Two identical covers, one in front and one behind, enclose a robot's slim neck and the joint on which its head nods. Datum: the middle of the tilt axis; x along it, y rearward, z up.

Inside stands a metal yoke, 58 mm wide along x, with faces at y ±14, from z −24 to 14. Each face has M3 threads at x ±17, z −19.5. Below it is a shaft flange 37 mm across.

The head's parts swing about the tilt axis and come as close as 33 mm to it. Three leads up to 4.5 mm leave upward at the centre. At the bottom, a fixed surface lies at z −101; the neck turns over it. A dust rib there, 46 mm across, rises 4 mm, and a low ring begins at radius 42.5.

Only hands load the covers. Painted, indoors; 3,000 a year.

The neck splits on the plane of the tilt axis, so each half opens straight out of a mould and one shape serves front and rear. I mould it in PC-ABS, which stands up to knocks, with 2.5 mm walls.

The upper part is a barrel of 31.5 mm radius about the tilt axis. Being round, it keeps the same 1.5 mm to the head's parts at every tilt, too little for a finger. Below it the neck is 54 mm across and leaves 6 mm round the shaft's flange. The foot flares to 82 mm, reaches over the dust rib and stops 1 mm above the fixed surface.

The barrel ends 0.3 mm inside the yoke's faces and leans about 1° for draft. Two wells of 6.4 mm sink the M3 screw heads onto 2.5 mm floors that rest on the yoke. Half of a 22 mm hole at the top lets the leads out; the other cover completes it.

The model, in build123d:

```python
"""Neck cover."""

from math import radians, tan
from build123d import *

CLEAR = {3: 3.4, 4: 4.5, 5: 5.5, 6: 6.6}
THIN_WALL = 2.5
DRAFT = 1
THIN_CORNER_R = THIN_WALL / 2
WELL_FLOOR = 2.5
SIDES = (1, -1)
FRONT = (0, -1, 0)
SEAM = 0.3
CAP_TOP = 1034
TILT_Z = 1135
NECK_R, NECK_FOOT_R, BARREL_R = 27, 41, 31.5
YOKE_W = 58
YOKE_T = 28
NECK_SCREWS = [(s * 17, -19.5) for s in SIDES]


def across(y):
    """A sketch plane at y with x and z as its axes; a positive extrude goes toward the front."""
    return Plane.XZ.offset(-y)


def pin(point, way, d, length, draft=DRAFT):
    """A drafted round that is d across at its tip and widens that way."""
    return Solid.make_cone(d / 2, d / 2 + length * tan(radians(draft)), length, Plane(origin=point, z_dir=way))


def rounded_outline(points, inset=0):
    """A face through (u, v, corner radius)."""
    with BuildSketch() as outline:
        Polygon(*[p[:2] for p in points], align=None)
        for u, v, radius in points:
            if radius:
                fillet(outline.vertices().sort_by_distance((u, v, 0))[0], radius)
        if inset:
            offset(amount=-inset)
    face = outline.face()
    return face if face.normal_at().Z > 0 else -face


def neck_solid(inset):
    foot = CAP_TOP + 1 - TILT_Z
    blend = THIN_CORNER_R + inset
    flare = [(NECK_FOOT_R + 3, foot - 1, 0), (NECK_R - inset, foot + 5.5, blend)] if inset else [(NECK_FOOT_R, foot - 1, 0), (NECK_FOOT_R, foot + 1.8, 0), (NECK_R, foot + 7.5, blend)]
    with BuildPart() as part:
        with BuildSketch(Plane.YZ):
            add(rounded_outline([(0, foot - 1, 0), *flare, (NECK_R - inset, 0, 0), (0, 0, 0)]))
        revolve(axis=Axis.Z)
        with BuildSketch(Plane.YZ):
            Circle(BARREL_R - inset)
        extrude(amount=YOKE_W / 2 - SEAM + 20 * inset, both=True)
        fillet(part.edges().filter_by(GeomType.BSPLINE), blend)
    return part.part


def neck_wells():
    return [pin((x, -YOKE_T / 2 - WELL_FLOOR, z), FRONT, 6.4, 20) for x, z in NECK_SCREWS]


def neck_cable_way():
    return Solid.make_cylinder(11, 50, Plane(origin=(0, 0, 20), x_dir=(0, 1, 0)))


with BuildPart() as part:
    add(neck_solid(0))
    add(neck_solid(THIN_WALL), mode=Mode.SUBTRACT)
    with BuildSketch():
        add(rounded_outline([(YOKE_W / 2 - SEAM, -0.1, 0), (-YOKE_W / 2 + SEAM, -0.1, 0), (-YOKE_W / 2 + 1.2, -50, 0), (YOKE_W / 2 - 1.2, -50, 0)]))
    add(extrude(amount=40, both=True, mode=Mode.PRIVATE) + Solid.make_box(100, 50, 80, Plane(origin=(-50, -50.1, -120))), mode=Mode.INTERSECT)
    for x, z in NECK_SCREWS:
        add(pin((x, -YOKE_T / 2, z), FRONT, 9.6, 20) & neck_solid(THIN_WALL / 2))
    add(neck_wells(), mode=Mode.SUBTRACT)
    with BuildSketch(across(-YOKE_T / 2)):
        with Locations(*NECK_SCREWS):
            Circle(CLEAR[3] / 2)
    extrude(amount=WELL_FLOOR, mode=Mode.SUBTRACT)
    add(neck_cable_way(), mode=Mode.SUBTRACT)

result = part.part
```
